Job: press the strain reliefs of three plug sizes, and keep the punch set in line with the die block above it. Origin 15.8 mm above the jaw pin, x away from the tool's pivot, tool shut.

The plate stands between jaw cheeks 8 mm apart, on a 4 mm pin at (0, −15.8). Its carrier has a floor from y = −24.1 to −22.3, with end notches 6.05 mm long and 4.1 mm wide, starting at x = −17.3 and 13.7. Punch tips belong at y = −1.5, at x = −14, 0 and 11, in die grooves 7.0, 5.48 and 4.2 mm wide. The grooves open in the die block's underside, which lies at y = −10 and reaches from x = −22.2 to 16.7.

The die block also has a slot, 6.06 × 4.12 mm, at x = −25.5 from y = 8.5 to about 19. The plate must stay in it when the dies part by 7.4 mm. In a jam the slot pushes sideways with about 580 N, near y = 16. Quantity: 50,000 a year.

Everything here lies in one plane, so the part is a flat C45 blank, 4 mm thick to suit the notches and the slot. It is brazed into the carrier by two tenons, then hardened.

The punches are 6.6, 5.42 and 3.8 mm wide. The middle one has only 0.06 mm of play and serves as the lower guide, so its flanks are ground; the outer two have 0.4 mm and run free in their grooves. The noses are bevelled at 15° from both faces to a 2 mm land.

The upper guide is a post 6 mm wide that reaches y = 19. With the dies open it is still about 3 mm inside the slot. Below the slot it widens to nearly 9 mm at its root, where 580 N × 25 mm / 51 mm³ gives about 280 MPa. Bending out of the plane and the root corner add to that, which is why the plate is hardened and why the post should be tested first.

The model, in FreeCAD:

```python
"""Punch plate."""

from math import radians, tan

import FreeCAD as App
import Part
from FreeCAD import Vector

PIN_Y = 15.8
NESTS = [(-14, 6.6), (0, 5.42), (11, 3.8)]  # (x, punch)
PUNCH_T = 4
POST_X = -25.5
POST_W = 6
POST_TOP = 19
BRIDGE_Y = 8.5
UNDERSIDE = -10
PUNCH_TIP = -1.5
PUNCH_NOSE = 2
PUNCH_BEVEL = 15
ROOT_R = 0.5
SHOULDER = UNDERSIDE - 0.8
HOLDER_SHEET = 1.8
FLOOR = -22.3
HOLDER_LEFT = NESTS[0][0] - NESTS[0][1] / 2
HOLDER_RIGHT = 13.7
HOLDER_BACK = FLOOR - HOLDER_SHEET
JAW_HOLE = 4.05
TENON_L = 6


def tongue(x, width, root, tip, radius, root_radius=ROOT_R):
    return [(x + width / 2, root, root_radius), (x + width / 2, tip, radius), (x - width / 2, tip, radius), (x - width / 2, root, root_radius)]


PUNCH_PLATE = [(-24, FLOOR + 2, 8), (HOLDER_LEFT, HOLDER_BACK, 3),
               *tongue((HOLDER_LEFT + HOLDER_RIGHT) / 2, HOLDER_RIGHT - HOLDER_LEFT - 2 * TENON_L, HOLDER_BACK, FLOOR, 0)[::-1],
               (HOLDER_RIGHT, HOLDER_BACK, 1), (HOLDER_RIGHT + 0.5, SHOULDER, 0.5),
               *[c for x, punch in NESTS[::-1] for c in tongue(x, punch, SHOULDER, PUNCH_TIP, 0.5)],  # the 8P one sets the plug's second relief, on the wires
               *tongue(POST_X, POST_W, SHOULDER, POST_TOP, 1, 2)[:3], (POST_X - POST_W / 2, BRIDGE_Y - 1, 0), (-32, -13, 6)]


def prism(points, direction):
    outline = Part.makePolygon(points + points[:1])
    return Part.Face(outline).extrude(direction)


def plate(corners, thickness, holes):
    """A flat blank that stands on z = 0; holes are (place, diameter)."""
    part = prism([Vector(x, y, 0) for x, y, _ in corners], Vector(0, 0, thickness))
    for x, y, radius in corners:
        if radius:
            corner = Vector(x, y, thickness / 2)
            edge = min(part.Edges, key=lambda e: e.CenterOfMass.distanceToPoint(corner))
            part = part.makeFillet(radius, [edge])
    for (x, y), d in holes:
        part = part.cut(Part.makeCylinder(d / 2, thickness, Vector(x, y, 0)))
    return part


punches = plate(PUNCH_PLATE, PUNCH_T, [((0, -PIN_Y), JAW_HOLE)])
rise = (PUNCH_T - PUNCH_NOSE) / 2
for face, nose in ((0, rise), (PUNCH_T, PUNCH_T - rise)):
    bevel = prism(
        [
            Vector(HOLDER_LEFT, PUNCH_TIP, face),
            Vector(HOLDER_LEFT, PUNCH_TIP, nose),
            Vector(HOLDER_LEFT, PUNCH_TIP - rise / tan(radians(PUNCH_BEVEL)), face),
        ],
        Vector(HOLDER_RIGHT - HOLDER_LEFT, 0, 0),
    )
    punches = punches.cut(bevel)

result = punches
Part.show(result)
```
